A thin steel tube, 9.525 mm across, passes through a fixed circuit board in a robot joint and turns at up to 60 rpm. It carries a magnetic ring just above the board, which a chip reads, so the tube must run centred in the board's 11.525 mm hole. The board is 1.6 mm thick. Taking its top as zero, the turning ring's underside stands at 1.4 and the end of a fast motor shaft at -2.98. Chips on the board begin at a radius of 8.7 mm. There is no grease, and wear dust must not conduct. The part should need no fastening of its own and go in from above. Robots use four each: 10,000 a year.

A flanged PTFE bush runs dry on steel, and its dust doesn't conduct. It is turned from rod.

The bore is 9.605 mm, 0.08 mm over the tube, and the sleeve is 11.485 mm, 0.04 mm under the hole. The tube can therefore stray 0.06 mm from the hole's centre at most.

A flange 13.1 mm across and 0.8 mm thick keeps the bush from falling through, and stays more than 2 mm away from the chips. Above it the magnetic ring leaves 0.6 mm. The bush may rise by that much, but the sleeve is 2.2 mm long, so 1.6 mm of it, the board's full thickness, stays in the hole. It is shut in without glue or clip.

Below, the sleeve ends 0.78 mm above the fast shaft. Both lower edges are chamfered 0.3 mm, so that it drops in easily over the tube.

CAD program (CadQuery, mm):

```python
"""Light guide bush."""

import cadquery as cq

PILOT_PLAY = 0.04  # comes off a spigot, or a seat that is glued
GUIDE_WALL, GUIDE_SLEEVE, GUIDE_PLAY = 1, 2.2, 0.08
BUSH_FLANGE = 0.8

tube_d = 9.525
guide_d = tube_d + 2 * GUIDE_WALL

bore, sleeve = (tube_d + GUIDE_PLAY) / 2, (guide_d - PILOT_PLAY) / 2

result = (
    cq.Workplane("XZ")
    .polyline([
        (bore, -GUIDE_SLEEVE), (sleeve, -GUIDE_SLEEVE), (sleeve, 0), (sleeve + BUSH_FLANGE, 0),
        (sleeve + BUSH_FLANGE, BUSH_FLANGE), (bore, BUSH_FLANGE)])
    .close()
    .revolve(360, (0, 0, 0), (0, 1, 0))
    .faces("<Z").edges().chamfer(0.3)
)
```
